Wanted: the hinged inner end of a drone's folding boom, 1,600 a year. Measure from the hinge pin's axis, x out along the boom, z upright.

The pin is 6 mm and upright, in two flanged bushes of 8 mm outside diameter with flanges 1 mm thick. The fork's cheeks face each other at z = ±16. Its horns reach over this part from x = 26 to 38, also at z = ±16.

The boom is a carbon tube, 30 mm outside, that starts at x = 42. A locking sleeve with an M40 × 2 thread runs on this part. Locked, its thread covers x = 42 to 58, and a step inside it at x = 81 closes the bore down to 30.5 mm.

Two 3.4 mm leads and one of 2.5 mm pass the pin and must stay free as the boom swings by up to 98.5°. The rotor lifts 52 N, 493 mm out, which is 25.6 N m at the pin.

Socket, thread and barrel share one axis, so I turn the part from 6061 bar and mill only the hinge end.

The boom is glued 38 mm deep in a 30.1 mm socket, and a 3 mm cross pin at x = 70 backs up the glue. The part ends at x = 80, just short of the sleeve's step. The M40 × 2 thread runs from 40 to 60 mm and is cut 0.1 mm small, so that it still turns freely by hand.

At the pin the 36 mm barrel is flattened to ±14.8 mm, which leaves 0.2 mm between each bush flange and its cheek. Further out the flats stand at ±15.7 mm and pass under the horns. The wall there is 2.2 mm, and even the whole 25.6 N m over about 2,600 mm³ gives only 10 MPa.

A slot, 18 mm long and 21 mm high, goes right through from side to side at the pin. It leaves two lugs about 4 mm thick for the bushes and lets the leads swing out sideways. From there a 22 mm bore, widening to 27 mm, takes them into the boom.

The part in build123d (millimetres):

```python
"""Boom root."""

import functools
from build123d import *

BOOM_D = 30
BOOM_FROM = 76
PIVOT_S = 34
ROOT_D, ROOT_BACK, ROOT_END, ROOT_TAIL_D = 36, -9, 80, 34
ROOT_SLOT, ROOT_SLOT_TO, LUG_HALF, LUG_TO, FLAT_HALF = 21, 9, 14.8, 12, 15.7
ROOT_BORE = 22
ROOT_HOLLOW = 27
GLUE_PLAY = 0.1
ROOT_PIN_X = 70
ROOT_PIN_D = 3
BUSH_D = 8
LOCK_D = 40
ROOT_THREAD = (40, 60)
LOCK_UNDER = 0.1
ROOT_SOCKET = BOOM_FROM - PIVOT_S


def outline(corners, plane=Plane.XY):
    """A face through corners (u, v) or (u, v, radius)."""
    if sum(a[0] * b[1] - a[1] * b[0] for a, b in zip(corners, [*corners[1:], corners[0]])) < 0:
        corners = corners[::-1]
    with BuildSketch(plane) as sketch:
        with BuildLine():
            Polyline(*[c[:2] for c in corners], close=True)
        make_face()
        for c in corners:
            if len(c) > 2 and c[2]:
                fillet(sketch.vertices().sort_by_distance((c[0], c[1], 0))[0], c[2])
    return sketch.sketch.face()


def root_outside():
    """Radius along the root, from its lugs to its tail."""
    (a, b), barrel, crest, tail = ROOT_THREAD, ROOT_D / 2, (LOCK_D - LOCK_UNDER) / 2, ROOT_TAIL_D / 2
    return [(ROOT_BACK, barrel - 2), (ROOT_BACK + 2, barrel), (a, barrel), (a + 2, crest), (b - 1.5, crest), (b + 1.5, tail), (ROOT_END - 0.5, tail), (ROOT_END, tail - 0.5)]


def root_inside():
    """Radius of its bores, from the tail: the boom's socket, a hollow, and the way for the leads."""
    socket = (BOOM_D + GLUE_PLAY) / 2
    return [(ROOT_END, socket + 0.5), (ROOT_END - 0.5, socket), (ROOT_SOCKET, socket), (ROOT_SOCKET, ROOT_HOLLOW / 2), (LUG_TO + 5, ROOT_HOLLOW / 2), (LUG_TO + 2.5, ROOT_BORE / 2), (ROOT_BACK, ROOT_BORE / 2)]


@functools.cache
def make_boom_root():
    with BuildPart() as root:
        revolve(outline(root_outside() + root_inside()), Axis.X)
        with BuildSketch(Plane.XZ):
            for s in (1, -1):
                add(outline([(ROOT_BACK, s * LUG_HALF), (LUG_TO, s * LUG_HALF), (LUG_TO, s * FLAT_HALF), (ROOT_THREAD[0], s * FLAT_HALF), (ROOT_THREAD[0], s * LOCK_D), (ROOT_BACK, s * LOCK_D)]))
            Rectangle(2 * ROOT_SLOT_TO, ROOT_SLOT)
        extrude(amount=LOCK_D, both=True, mode=Mode.SUBTRACT)
        Cylinder(BUSH_D / 2, LOCK_D, mode=Mode.SUBTRACT)  # H7 for flanged bushes 6 x 8
        with Locations((ROOT_PIN_X, 0, 0)):
            Cylinder(ROOT_PIN_D / 2, LOCK_D, mode=Mode.SUBTRACT)
    return root.part


result = make_boom_root()
```
